Design the worm for a small toy drive, 100,000 a year. It turns two gears at once and must hold them still when the power is off.

Interfaces, from its centre:
- a cross axle turns it, 4.7 mm over the tips, arms 1.8 mm thick;
- two collars on that axle have their faces 8.1 mm above and below, and pass thrust to fixed bearings. The thrust must not pull on the axle, which ends in the gearmotor;
- a straight-toothed acetal gear stands on each side, its axis 16 mm away and square to the worm's. Each has 24 teeth of module 1, 1.48 mm thick at the pitch circle, with a tip radius of 12.6 mm and a root radius of 10.95 mm. One worm turn moves them by one tooth.

Torque is 36 mN·m at 275 rpm, either way round, and 110 mN·m when stalled. The thrust is then about 26 N and 79 N. No grease.

One tooth for each turn means a single start with a 3.14 mm lead. On a 4 mm pitch radius the lead angle is 7.1°. Its tangent, 0.125, is below the friction coefficient of about 0.2 for dry plastics, so the gears can't drive it back.

PA6 runs dry on acetal. The worm is injection moulded standing on end: three slides, each a third of the way round, close on the thread, and a cross-shaped core comes from each end. Two halves that part along its length would need no such slides, but wouldn't draw cleanly: within 25° of each parting line the thread rises faster than its 20° flank falls away, which undercuts the flanks by up to 0.11 mm at the root. Filled out straight along the draw, they would step by as much at the parting line, and the gears' teeth could catch there. A slide reaches only 60° to either side of its draw, so it stops 30° short of where those parting lines would lie, and every flank draws with at least 2° of draft.

The tip radius of 4.9 mm clears the gears' roots by 0.15 mm. The root radius of 3 mm clears their tips by 0.4 mm and leaves 0.6 mm of nylon over the axle's tips, the thinnest place. The thread is 1.2 mm thick, which gives 0.46 mm of play: straight teeth cross the thread at 7° and would jam in a close groove.

The cross hole has no gripping lands. So the worm floats on its axle and pushes on the collars; at 15.8 mm long it has 0.2 mm of room at each end.

The model, in build123d:

```python
"""Worm. One right-handed start; at z = 0 its groove faces +x. Its cross hole has no lands: it slides freely on the axle that turns it."""

from math import pi, radians, tan
from build123d import *

PITCH = 8
PLAY = 0.2  # between neighbouring pieces, and of a shaft in its hole
HOLE_D = 4.9
AXLE_D = HOLE_D - PLAY
AXLE_ARM = 1.8
CROSS_PLAY = 0.06  # of an axle's flanks and tips in a cross hole
CROSS_ARM, CROSS_D = AXLE_ARM + CROSS_PLAY, AXLE_D + CROSS_PLAY
MODULE = 1
PRESSURE = 20  # lets the thread draw from three slides of 120 degrees each, but not from two mould halves
WORM_R, WORM_TIP_R, WORM_ROOT_R, WORM_THREAD = 4, 4.9, 3, 1.2
WORM_L = 2 * PITCH - PLAY


def cross(arm=CROSS_ARM, across=CROSS_D):
    """The section of the hole for a cross axle, or of the axle."""
    with BuildSketch() as section:
        Rectangle(2 * across, arm)
        Rectangle(arm, 2 * across)
        Circle(across / 2, mode=Mode.INTERSECT)
    return section.sketch


lead, slope = pi * MODULE, tan(radians(PRESSURE))
groove = [(r, (lead - WORM_THREAD) / 2 + (r - WORM_R) * slope) for r in (WORM_ROOT_R, WORM_TIP_R + PLAY)]
with BuildPart() as turn:
    with BuildLine():
        Helix(lead, lead, WORM_R)
    with BuildSketch(Plane.XZ):
        Polygon(*((r, -z) for r, z in groove), *reversed(groove), align=None)
    sweep(is_frenet=True)
with BuildPart() as part:
    Cylinder(WORM_TIP_R, WORM_L, rotation=(0, 0, 100))
    chamfer(part.edges().filter_by(GeomType.CIRCLE), WORM_THREAD)
    for k in range(-3, 3):
        with Locations((0, 0, k * lead)):
            add(turn.part, mode=Mode.SUBTRACT)
    extrude(cross(), WORM_L, both=True, mode=Mode.SUBTRACT)

result = part.part
```
